Keeps grease in and chaff out at one side of a ball bearing, and lets spent grease escape when a fitter pumps in new. Distances are from the bearing's middle plane, outward.

- Stationary side: a 54 mm recess with its floor at 6.5 mm and its upper edge at 7.3 mm.
- Core: a steel washer 52.6 × 43.5 × 0.4 mm, lying on that floor. Its bore must stay bare.
- Turning side: a ground land of 40.3 mm diameter, up to 3,000 rpm.
- A steel cover lies outside, its underside at 7.9 mm between 43.5 and 51 mm diameter and at 8.3 mm near its 41 mm bore. Near 52 mm diameter it steps down toward 7.3 mm and clamps the seal.
- Spent grease must pass at 1.2 bar or less, and only at the turning side.
- -20 to 90 °C, lithium grease. 60,000 a year.

Nitrile stands lithium grease and this temperature range. It is pressed and cured directly onto the washer. The washer must first be phosphated and coated with a bonding agent where the rubber goes, because nitrile does not hold on bare steel and nothing in the shape locks it there.

At the rim the seal is 54.3 mm across in a 54 mm recess. The 0.85 mm of rubber round the washer is squeezed by 0.15 mm, or 18%, which closes the outer path. The rubber over the washer reaches 7.75 mm: clear of the cover's flat, but caught by about 0.15 mm under its step.

The lip is 39.8 mm across, so it presses on the land with 0.25 mm of squeeze a side. It hangs on a short web inside the washer and leans outward. Pressure from inside therefore lifts it, while dirt from outside pushes it down. I expect it to open at about 0.7 bar; that needs a test. The lip's end is a blunt 0.3 mm flat, which fills reliably in the mould.

The model, in FreeCAD:

```python
"""Seal. Rubber cured onto the washer, whose bore stays bare for the mould's pilot. The lip leans outward, so that spent grease can lift it."""

import FreeCAD as App
import Part
from FreeCAD import Vector

RECESS_Z = 6.5
LEDGE_Z = 7.3
SHEET_T, WASHER_D, WASHER_BORE = 0.4, 52.6, 43.5  # the washer backs the web, so that spent grease lifts the lip before it meets the cover plate
RUBBER_T, SEAL_LEAD = 0.85, 0.3  # the cover plate's step squeezes the rubber over the washer's edge
LIP_D, LIP_Z, LIP_FLAT, ELBOW_D, ELBOW_Z = 39.8, 7.1, 0.2, 42, 6.2  # the lip hangs on a short web, and bears on its land with about 10 N
SEAL_D = WASHER_D + 2 * RUBBER_T  # the rubber round the washer's edge is squeezed in the recess

rim, edge, heel, lip = SEAL_D / 2, WASHER_D / 2, WASHER_BORE / 2, LIP_D / 2
bond, top, elbow = RECESS_Z + SHEET_T, RECESS_Z + SHEET_T + RUBBER_T, ELBOW_D / 2
section = [(rim - SEAL_LEAD, RECESS_Z), (rim, RECESS_Z + SEAL_LEAD), (rim, LEDGE_Z - SEAL_LEAD), (rim - SEAL_LEAD, LEDGE_Z),
           (edge + SEAL_LEAD, LEDGE_Z), (edge - SEAL_LEAD, top), (heel, top),
           (elbow, ELBOW_Z + RUBBER_T), (lip + LIP_FLAT, LIP_Z + LIP_FLAT), (lip, LIP_Z), (elbow, ELBOW_Z),
           (heel, bond), (edge, bond), (edge, RECESS_Z)]
wire = Part.makePolygon([Vector(x, 0, z) for x, z in section + section[:1]])
seal = Part.Face(wire).revolve(Vector(0, 0, 0), Vector(0, 0, 1), 360)

result = seal
Part.show(result)
```
